Our bench-top mini centrifuge stands on three small feet and three flat pads, and I need the feet. Each one fits a plain 4.0 mm hole through the bottom plate. The plate is 2.2 mm thick there, and its underside must stand 5.8 mm above the bench.

Feet go in from below, when the case is already screwed shut. Inside, a moving part passes 6 mm above the plate's top face. Underneath, studs on the plate end 0.7 mm above the bench, and the nearest starts 8.3 mm from the hole's centre.

The machine weighs 4.9 N and a hand on the open lid adds up to 25 N, so let one foot carry 30 N. It must grip a smooth bench at 4 to 45 °C, with condensation, spilled water and wiping with 70% ethanol. We need 90,000 a year.

Nobody can reach inside when the feet go in, so each foot has to lock itself from below. I make it in one piece of nitrile rubber, with a barb that squeezes through the hole and opens behind the plate.

- **Barb:** 5.0 mm across, so it overlaps the 4.0 mm hole by 0.5 mm a side. It narrows to 2.8 mm at the tip, which finds the hole. It stands 2.2 mm above the plate, well within the 6 mm.
- **Stem:** 4.0 mm across and 2.2 mm long, so it fills the hole.
- **Body:** 5.8 mm high, 10 mm across at the plate and 9.4 mm near the bench. Just above the dished underside, 30 N over 70 mm² is 0.4 MPa.
- **Underside:** dished by 0.4 mm, so that the foot stands on its rim and not on a bulge in the middle.

The foot is pressed in a mould parted at the shoulder. The barb is an undercut, but rubber stretches enough to strip out.

CAD program (OpenSCAD, mm):

```openscad
// Foot.

$fn = 96;

WALL = 2.2;
PLATE_Z = 5.8;
FOOT_D = 10;
FOOT_STEM = 4;

top = PLATE_Z + WALL;
stem = FOOT_STEM / 2;

edge_r = 0.5;                   // rounding of the bottom edge
flare = 0.3;                    // the side widens by this much up to PLATE_Z
lean = atan2(flare, PLATE_Z);   // angle of the side from vertical

// Points of an arc about centre c, from angle a0 to a1
function arc(c, r, a0, a1, steps = 24) =
    [for (i = [0 : steps])
        let (a = a0 + (a1 - a0) * i / steps)
        c + r * [cos(a), sin(a)]];

// Outline of (radius, height), revolved about Z
rotate_extrude()
    polygon(concat(
        [[0, 0.4], [FOOT_D / 2 - 1.2, 0]],
        arc([FOOT_D / 2 - flare - edge_r / tan((90 + lean) / 2), edge_r],
            edge_r, -90, -lean),
        [
            [FOOT_D / 2, PLATE_Z],
            [stem, PLATE_Z],
            [stem, top],
            [stem + 0.5, top],
            [stem - 0.6, top + 2.2],
            [0, top + 2.2]
        ]
    ));
```
